- A thumb slides this piece to lock two nested steel jaws shut. Datum: its axis in the unlocked position.
- Outer wall, 1 mm thick: a 3.1 mm slot runs 30° downward and forward. Its 4 mm round entry is 5.6 mm along. Two notches in the lower edge, 0.4 mm deep with 0.6 mm radius floors, lie 2.15 mm behind the axis and 4 mm further on. The slot's rear end slants from 2 mm behind the axis at the upper edge to 3.3 mm at the lower, and stops the piece when unlocked.
- Inner wall, 0.1 mm further in and 1 mm thick: as the jaws move, its hook sweeps past about 1.5 mm ahead of the axis. With the jaws shut, the piece slides 4 mm over the hook and holds it against 16 N. An upright step on the hook, 4.4 mm ahead of the datum, stops it there, short of the entry.
- Free space: 7.7 mm deep inside the outer wall, 4 mm behind the axis.
- It goes in from outside through the entry, and must then stay in, not turn, and click at both ends.
- The mould has two halves and no slides. Yearly need: 500,000.

One acetal moulding does it all: the material slides well on steel and is springy enough for a built-in detent.

- **Knob:** 6 mm across and domed, for the thumb.
- **Neck:** 2.9 mm wide in the 3.1 mm slot and 3.2 mm from its rear flat to its nose, so at both ends of the travel it jams instead of turning. Midway, a hard twist can still force it.
- **Bolt:** 3.8 mm high. It passes the 4 mm entry but overlaps the slot by 0.35 mm a side. Its front is cut flat 0.9 mm ahead of the axis to clear the hook, and its rear flat makes room for the finger. Bevels lead it into the entry.
- **Finger:** it starts at the bolt's inner end and runs 5.7 mm back into the slot, tapering from 1.8 to 1.2 mm. That length lets it bend out of the notches. I estimate 1.3 N at the knob, which is light and must be measured.

The mould parts through the axes of bolt and finger, so there is no undercut. The gate is on the bolt's inner end, which touches nothing.

The model, in CadQuery:

```python
"""Lock pin. Along z, origin in the middle of the neck, knob on top, x forward, y up."""

import math

import cadquery as cq

SHEET = 1.0
LOCK_SLOPE = 30
KNOB_D, KNOB_RIM, KNOB_DOME, KNOB_R = 6.0, 0.7, 1.6, 0.6
NECK_W, NECK_L, NECK_R, NECK_NOSE_R = 2.9, SHEET + 0.2, 0.4, 1.4  # its flats keep the pin from turning either way
NECK_FRONT, NECK_RELIEF = 1.8, 0.3  # it runs on ahead of the bolt, and is cut back there to clear the inner wall
BOLT_D, BOLT_L = 3.8, 6.7
LEAD_L, LEAD_ANGLE = 2.0, 22  # bevels that lead it into the keyhole
BOLT_REAR, BOLT_FRONT = -1.4, 0.9  # upright flats on the bolt; the neck shares the rear one
FINGER_TIP, FINGER_TIP_D = cq.Vector(-2.15, -1.35), 1.2  # along and across the track
FINGER_ROOT, FINGER_ROOT_D = cq.Vector(-2.9, -0.6), 1.8  # it leans, so that its root passes the track
FINGER_GAP, YOKE_T = 0.5, 1.7  # under the knob, and the piece that ties it to the bolt
FINGER_TOP, FINGER_BASE = NECK_L / 2 - FINGER_GAP, YOKE_T - NECK_L / 2 - BOLT_L

bolt = (
    cq.Workplane(origin=(0, 0, -NECK_L / 2))
    .circle(BOLT_D / 2)
    .extrude(-BOLT_L)
    .intersect(
        cq.Workplane(origin=(BOLT_REAR, 0, 0))
        .box(BOLT_FRONT - BOLT_REAR, KNOB_D, 3 * BOLT_L, centered=(False, True, True))
    )
)

neck = (
    cq.Workplane()
    .box(2 * KNOB_D, NECK_W, NECK_L)
    .rotate((0, 0, 0), (0, 0, 1), -LOCK_SLOPE)
    .intersect(
        cq.Workplane(origin=(BOLT_REAR, 0, 0))
        .box(NECK_FRONT - BOLT_REAR, KNOB_D, 2 * NECK_L, centered=(False, True, True))
    )
    .edges("|Z and (not <Y)")
    .fillet(NECK_R)
    .edges("<Y")
    .fillet(NECK_NOSE_R)
    .cut(
        cq.Workplane(origin=(BOLT_FRONT, 0, -NECK_L / 2))
        .box(KNOB_D, KNOB_D, NECK_RELIEF, centered=(False, True, False))
    )
)

knob = (
    cq.Workplane("XZ")
    .moveTo(0, NECK_L / 2)
    .lineTo(KNOB_D / 2, NECK_L / 2)
    .lineTo(KNOB_D / 2, NECK_L / 2 + KNOB_RIM)
    .ellipseArc(KNOB_D / 2, KNOB_DOME, 0, 90)
    .close()
    .revolve(360, (0, 0, 0), (0, 1, 0))
    .edges("<Z")
    .fillet(KNOB_R)
)

yoke = (
    cq.Workplane(origin=(0, 0, FINGER_BASE))
    .pushPoints([FINGER_ROOT * 0.6])
    .slot2D(
        0.8 * FINGER_ROOT.Length + FINGER_ROOT_D,
        FINGER_ROOT_D,
        math.degrees(math.atan2(FINGER_ROOT.y, FINGER_ROOT.x)),
    )
    .extrude(-YOKE_T)
)
up = cq.Vector(0, 0, 1)
finger = cq.Solid.makeLoft(
    [
        cq.Wire.makeCircle(FINGER_ROOT_D / 2, FINGER_ROOT + up * FINGER_BASE, up),
        cq.Wire.makeCircle(FINGER_TIP_D / 2, FINGER_TIP + up * FINGER_TOP, up),
    ]
)
hook = yoke.union(finger).rotate((0, 0, 0), (0, 0, 1), -LOCK_SLOPE)

end = -NECK_L / 2 - BOLT_L
slope = math.tan(math.radians(LEAD_ANGLE))
lead_y = BOLT_D / 2 - LEAD_L * slope
bevel = (
    cq.Workplane("YZ")
    .polyline([(lead_y, end), (KNOB_D / 2, end), (KNOB_D / 2, end + (KNOB_D / 2 - lead_y) / slope)])
    .close()
    .extrude(KNOB_D, both=True)
)

result = bolt.union(neck).union(knob).union(hook).cut(bevel).cut(bevel.mirror("XZ"))
```
